- Main spring of a prosthetic foot for an 80 kg wearer: carries the leg's load to the toes and gives energy back at push-off.
- Datum: leg axis x = 0, toes −x, ground z = 0.
- Above: a metal seat, level at z = 57 from x = −2 to 23, curving down ahead on a 50 mm radius to 20°. One M8 screw at x = 0, two M6 at x = 11, y = ±8, clamping with 34 kN in all. Their heads pull on a 3 mm steel backing plate under the part, level at z = 47, from x = −7.5 to 18.5 and 32 mm wide.
- Below: a heel spring bolted to a flat sloping 22.5° through x = −82, z = 21.6; two M5 bolts at y = ±11. A rubber wedge, glued on from x = −42 to −17 and 36 mm wide, fills the gap between the two springs and takes part of the heel's load.
- Toe: rests on a pad at z = 9, tip at x = −152. Room there ±29 mm sideways; heel wall at x = 50 on the centre line.
- 1,230 N for 2 million steps at x = −145, 20° to the leg; 3,098 N once. Landing, 1,230 N on the heel spring at x = 27, z = 16.5, leaning 15° toward the toes, bends the part behind the bolts the other way.
- Toe gives at least 20 mm and follows side slopes. At most 100 g. 1,500 a year.

Large travel at under 100 g rules out steel, which would weigh four times as much at equal stiffness. Carbon and epoxy plies are cured in matched dies, which set the thickness, and plies are dropped to follow it; the holes are jig-drilled.

- **Clamp:** 10 mm thick and level, to take three holes and the screws' pull.
- **Shank:** 5.3 mm at x = −34, thinning at 2° to 4.2 mm at the bolts. At x = −62 the stress is 1,230 × 70 / 157 mm³ = 550 N/mm², against 725 for 2 million steps one way. But landing bends this spot back, and in full reversal the laminate bears only 483. On a straight line between the two limits, landing may reach 350 here; without the wedge it would make 1,230 × 82 / 157 = 640, so the wedge must take nearly half. That is not shown yet: measure it with strain gauges on a first keel before the series is made. If the wedge takes less, but at least a seventh, 0.3 mm more thickness of the shank is enough: push-off then makes 478 here, and landing without the wedge 1,230 × 82 / 180 = 560, where the same line allows 486. This costs up to a fifth of the toe's travel, so measure that too against the 20 mm needed. If the wedge takes less than a seventh, it must also be made of harder rubber. The root is thicker because landing reverses its load.
- **Toe:** thins to 2.2 mm. A 3 mm slit lets the halves move separately; its round end is at x = −104.5, in the thicker ball and clear of the bolts.
- **Width:** up to 55 mm, nearly all the room there is, because width lowers stress without stiffening the spring as fast as thickness does.
- **Edges:** 1° of draft for the dies.

The part in CadQuery (millimetres):

```python
"""Keel."""

import math
import cadquery as cq

ADAPTER_BACK_R = 23
TONGUE_SLOPE = 20
TONGUE_T = 11
HOLE_X = -34.5
HOLE_Z = 60
SCREW_X = 11
SCREW_Y = 8
EDGE_DRAFT = 1
KEEL_Z, KEEL_SLOPE = 57, 22.5
SEAT_R, SEAT_UNDER_R = 50, 70  # where the level seat turns into the slope
KEEL_SEAT_T, KEEL_ROOT_T, KEEL_JOINT_T, KEEL_TOE_T = 10, 5.8, 4.2, 2.2  # in the clamp, ahead of it, at the heel bolts and at the tip
ROOT_TAPER, TAPER_R, TOE_TAPER = 2, 200, 1.4  # the keel thins at these angles from its root to the bolts, and from the ball to its tip
TAIL_X, TAIL_R, TAIL_CURL, TAIL_HALF = 46, 45, 25, 13  # the keel runs on behind the adapter, where its face curls down
KEEL_TIP_X, BALL_Z, BALL_R, BALL_TOP_R = -152, 9, 70, 54  # the keel lies level on the toe pad
JOINT_X, BOLT_Y = -82, 11  # middle of the face where the leaves are bolted
KEEL_PLAN = [(TAIL_X, TAIL_HALF, 5), (14, 21.5, 60), (-10, 22, 80), (-45, 27, 100), (-125, 28, 40), (KEEL_TIP_X, 14.5, 13)]  # x, half width, corner radius
SLIT_W, SLIT_END_X = 3, -106  # lets the toe follow uneven ground; it ends in the full thickness of the ball
M5_CLEAR = 5.3
M6_CLEAR = 6.6
M8_WIDE = 9


def sin(degrees):
    return math.sin(math.radians(degrees))


def cos(degrees):
    return math.cos(math.radians(degrees))


def tan(degrees):
    return math.tan(math.radians(degrees))


def sloped(x, z, degrees):
    """A plane through (x, 0, z) that rises toward the heel."""
    return cq.Plane(origin=(x, 0, z), xDir=(cos(degrees), 0, sin(degrees)), normal=(-sin(degrees), 0, cos(degrees)))


def on(plane, along=0, up=0):
    point = plane.toWorldCoords((along, 0, up))
    return point.x, point.z


FLOOR = sloped(HOLE_X, HOLE_Z, TONGUE_SLOPE)  # a face of the metal adapter above, TONGUE_T over its sloped seat
SEAT_X, SEAT_Z = on(FLOOR, 0, -TONGUE_T)  # the adapter's seat curves down to this slope
SEAT_KNEE_X = SEAT_X + (KEEL_Z - SEAT_Z) / tan(TONGUE_SLOPE)
SEAT_BEND_X = SEAT_KNEE_X + SEAT_R * tan(TONGUE_SLOPE / 2)  # where adapter and keel leave the level
SEAT_UNDER_Z, SHANK_SLOPE = KEEL_Z - KEEL_SEAT_T, KEEL_SLOPE + ROOT_TAPER
SHANK = sloped(SEAT_BEND_X - SEAT_R * tan(SHANK_SLOPE / 2), KEEL_Z, SHANK_SLOPE)  # the keel's upper face ahead of the seat
ROOT_X, ROOT_Z = on(SHANK, -SEAT_R * tan(SHANK_SLOPE / 2), -KEEL_ROOT_T)  # the straight of its underside, from x = -33 to the ball, is aimed at this point
JOINT = sloped(JOINT_X, ROOT_Z + (JOINT_X - ROOT_X) * tan(KEEL_SLOPE), KEEL_SLOPE)


def meet(a, slope_a, b, slope_b):
    """Where two lines of the side view cross, each given by a point (x, z) and its slope in degrees."""
    x = (b[1] - a[1] + a[0] * tan(slope_a) - b[0] * tan(slope_b)) / (tan(slope_a) - tan(slope_b))
    return x, a[1] + (x - a[0]) * tan(slope_a)


def fair(plane, corners):
    """A closed outline of straights from corner to corner, each (u, v, radius), joined by arcs."""
    points = [cq.Vector(u, v) for u, v, _ in corners]
    bends = []
    for before, corner, after, (_, _, radius) in zip(points[-1:] + points[:-1], points, points[1:] + points[:1], corners):
        way_in, way_out = (corner - before).normalized(), (after - corner).normalized()
        reach = radius * math.tan(way_in.getAngle(way_out) / 2)
        bends.append(((corner - way_in * reach).toTuple()[:2], (corner + way_out * reach).toTuple()[:2], radius))

    outline = cq.Workplane(plane).moveTo(*bends[-1][1])
    for start, end, radius in bends:
        outline = outline.lineTo(*start)
        if radius:
            outline = outline.tangentArcPoint(end, relative=False)
    return outline.close()


def run_on(a, b):
    """The end a of a line from b, moved 30 further out."""
    a, b = cq.Vector(*a[:2]), cq.Vector(*b[:2])
    end = a + (a - b).normalized() * 30
    return end.x, end.y, 0


def below(corners, half=50):
    """All that lies under a line of the side view, given from toe to heel and run on past its ends."""
    toe, heel = run_on(corners[0], corners[1]), run_on(corners[-1], corners[-2])
    outline = [toe, *corners[1:-1], heel, (heel[0], -40, 0), (toe[0], -40, 0)]
    return fair("XZ", outline).extrude(half, both=True)


def keel_top():
    """It thickens from the tip to the ball, and again from behind the heel bolts to the seat."""
    toe, joint, curl_x = (KEEL_TIP_X, BALL_Z + KEEL_TOE_T), on(JOINT, 0, KEEL_JOINT_T), ADAPTER_BACK_R + TAIL_R * tan(TAIL_CURL / 2)
    return [(*toe, 0), (*meet(toe, TOE_TAPER, joint, KEEL_SLOPE), BALL_TOP_R), (*meet(joint, KEEL_SLOPE, on(SHANK), SHANK_SLOPE), TAPER_R),
            (*on(SHANK), SEAT_R), (curl_x, KEEL_Z, TAIL_R), (curl_x + 10, KEEL_Z - 10 * tan(TAIL_CURL), 0)]


def keel_under():
    """Level on the pad, straight along the heel leaf, and level again on the backing plate."""
    return [(KEEL_TIP_X, BALL_Z, 0), (*meet((0, BALL_Z), 0, on(JOINT), KEEL_SLOPE), BALL_R),
            (*meet(on(JOINT), KEEL_SLOPE, (0, SEAT_UNDER_Z), 0), SEAT_UNDER_R), (TAIL_X, SEAT_UNDER_Z, 0)]


def laminate(top, under, corners):
    """A leaf between two side lines, with the dies' draft on its edge."""
    outline = [*corners, *((x, -y, r) for x, y, r in corners[::-1])]
    return (
        fair("XY", outline)
        .extrude(KEEL_Z + 5, taper=EDGE_DRAFT)
        .intersect(below(top))
        .cut(below(under))
    )


def keel_as_pressed():
    slit = (
        cq.Workplane("XY", origin=(KEEL_TIP_X, 0, BALL_Z - 1))
        .slot2D(2 * (SLIT_END_X - KEEL_TIP_X) + SLIT_W, SLIT_W)
        .extrude(20, taper=-EDGE_DRAFT)
    )
    return laminate(keel_top(), keel_under(), KEEL_PLAN).cut(slit)


# The holes for the three screws under the adapter, then those for the heel bolts
clamp_face = cq.Workplane("XY", origin=(0, 0, KEEL_Z))
joint_face = cq.Workplane(JOINT).workplane(offset=KEEL_JOINT_T)

result = (
    keel_as_pressed()
    .copyWorkplane(clamp_face)
    .pushPoints([(0, 0)])
    .hole(M8_WIDE, 2 * KEEL_SEAT_T)
    .copyWorkplane(clamp_face)
    .pushPoints([(SCREW_X, -SCREW_Y), (SCREW_X, SCREW_Y)])
    .hole(M6_CLEAR, 2 * KEEL_SEAT_T)
    .copyWorkplane(joint_face)
    .pushPoints([(0, -BOLT_Y), (0, BOLT_Y)])
    .hole(M5_CLEAR, 2 * KEEL_SEAT_T)
)
```
